A male luer lock needs its threaded ring, which draws a needle hub onto the cone and holds it against a 35 N pull. Datum: the seam face on the polycarbonate valve body, on the cone's axis, distances towards the needle.

The body is 10.1 mm across at the seam. Behind it lies a seat of 8.8 bore, 0.8 deep, open over the lowest quarter of its round; the seat's floor runs in to 8.0. The cone's tip stands at 5.4 and must project at least 2.1 past the ring.

The thread follows ISO 80369-7: two starts, right hand, lead 5, 8.0 at the root and 7.0 at the crest. With the needle tight, the hub's two lugs bear at top and bottom, 0.8 from the seam. Nothing may reach beyond 5.5 from the axis. The join is permanent. We build 5,000,000 devices a year with one ring each.

I make the ring in polycarbonate, like the body, so the two can be welded by ultrasound. A tongue 9.2 mm across and 0.6 long enters the 8.8 seat; the 0.2 mm overlap a side melts, and the 0.2 left ahead of it takes about 1.6 of the 1.9 mm³ of melt. The rest can creep into the 8.0 bore there, some 0.35 behind the middle of the upper lug but only 0.1 behind its slanted rear corner. A 0.25 lead-in centres it. The weld covers three quarters of the round, about 11.4 mm², so 35 N gives 3.1 MPa on average. The lower lug pulls where there is no weld, which puts the load 1.3 mm off the weld's centre and raises the stress at the weld's two ends to about 6 MPa. Solid polycarbonate bears some 35 MPa in shear, so the weld holds.

Each thread start covers 174°, under half a turn. Two straight mould cores can then meet along the thread and draw out without unscrewing. The bearing faces pass 0.8 mm from the seam at top and bottom, where the lugs come.

The ring ends 2.6 mm from the seam, which leaves 2.8 of the cone's tip clear. Its outside is 10.1, flush with the body.

The model, in CadQuery:

```python
"""Collar. Z runs along the cone's axis towards the needle and X points up; Z = 0 is where the lugs bear, 0.8 past the seam."""

import cadquery as cq

LUG_T = 1.05
LUG_X = 0.25
LOCK_D, LOCK_CREST_D, LOCK_LEAD = 8, 7, 5
LUER_SEAT = 5.9  # how far the cone wedges into the hub
OUTLET_X = 12.7
COLLAR_X = 7.3
COLLAR_END = 9.9
COLLAR_D = 10.1
TONGUE_D = 8.8
TONGUE_L = 0.6
TONGUE_LEAD = 0.25
WELD_GRIP = 0.4
RIDGE_ARC, RIDGE_CREST, RIDGE_ROOT = 174, 0.4, 0.7  # the thread draws any standard hub tight from 4.7 to 6.5 deep
HUB_X = OUTLET_X - LUER_SEAT
RIDGE_X = HUB_X + LUG_X + LUG_T


def two_starts(rows, lead, start, end):
    """Both starts of a right-hand thread about Z, between two angles; the rows are its section at 0 deg."""
    path = cq.Wire.makeHelix(lead, lead * (end - start) / 360, rows[0][0])
    ridge = cq.Workplane("XZ").polyline(rows).close().sweep(path, isFrenet=True)
    return [
        ridge.rotate((0, 0, 0), (0, 0, 1), start + turn).translate((0, 0, lead * start / 360))
        for turn in (0, 180)
    ]


# The threaded ring of the ISO 80369-7 male lock is moulded apart and welded on, as no core here unscrews at its pitch
seam, end, tongue = COLLAR_X - RIDGE_X, COLLAR_END - RIDGE_X, (TONGUE_D + WELD_GRIP) / 2
collar = (
    cq.Workplane("XZ")
    .polyline([
        (LOCK_D / 2, seam - TONGUE_L),
        (tongue - TONGUE_LEAD, seam - TONGUE_L),
        (tongue, seam - TONGUE_L + TONGUE_LEAD),
        (tongue, seam),
        (COLLAR_D / 2, seam),
        (COLLAR_D / 2, end),
        (LOCK_D / 2, end),
    ])
    .close()
    .revolve(360, (0, 0, 0), (0, 1, 0))
    .faces(">Z")
    .edges(cq.selectors.RadiusNthSelector(-1))
    .fillet(0.4)
)

root, crest = LOCK_D / 2 + 0.1, LOCK_CREST_D / 2
section = [(crest, 0), (root, 0), (root, RIDGE_ROOT), (crest, RIDGE_CREST)]
for ridge in two_starts(section, LOCK_LEAD, -RIDGE_ARC / 2, RIDGE_ARC / 2):
    collar = collar.union(ridge)

# The ridges end flush with the collar
above = cq.Workplane("XY", origin=(0, 0, end)).circle(COLLAR_D).extrude(LOCK_LEAD)
result = collar.cut(above)
```
